A flood barrier's jack pushes on its frame through a U-shaped bracket of 2.66 mm sheet, 38.16 mm wide outside and 50.8 mm high. The thrust arrives in the bracket's two cheeks, 35.5 mm apart between their middles, but leaves through a single solid bar 12.7 mm wide and 20.6 mm high. That bar stands 4.75 mm off the bracket's centre line. The piece wanted here goes between the bracket's back and the bar, and stays joined to both for good. From the bracket's back to the frame's socket there are 11.5 mm. The thrust reaches 13 kN if the user pulls the wrench fully in a wide doorway. 2,000 are needed a year.

The bracket's back alone cannot carry thrust from its edges to a bar near its middle. As a beam on the two cheeks it sees about 88 Nm, and 2.66 mm of sheet has a section modulus of only 60 mm³, which would mean over 1,400 MPa.

A plate 6.35 mm thick and 50.8 mm high has 341 mm³ and sees about 260 MPa, under the 355 of its S355 steel. It leaves 5 mm to the socket.

The plate is a plain length sawn from 50.8 × 6.35 mm flat bar, so the stock already gives the bracket's height. Cut to 38.16 mm, it covers the whole back. The welds run from outside in the grooves of the bracket's two bends and across both ends. It is zinc plated with the pieces it is welded to.

CAD program (FreeCAD, mm):

```python
"""Wide stiffener."""

import FreeCAD as App
import Part
from FreeCAD import Vector

ARM_T = 2.66
NARROW = 21
PLAY = 0.3
WIDE = NARROW + 2 * (ARM_T + PLAY)
BRACKET_H = 50.8
BRACKET_T = 2.66
STIFFENER_T = 6.35  # 2 x 1/4 inch flat


def bracket_inside(arm_inside):
    return arm_inside + 2 * (ARM_T + PLAY)


def stiffener_width(arm_inside):
    return bracket_inside(arm_inside) + 2 * BRACKET_T


arm_inside = WIDE
width = stiffener_width(arm_inside)

plate = Part.makeBox(
    STIFFENER_T, width, BRACKET_H, Vector(-STIFFENER_T, -width / 2, -BRACKET_H / 2)
)

result = plate
Part.show(result)
```
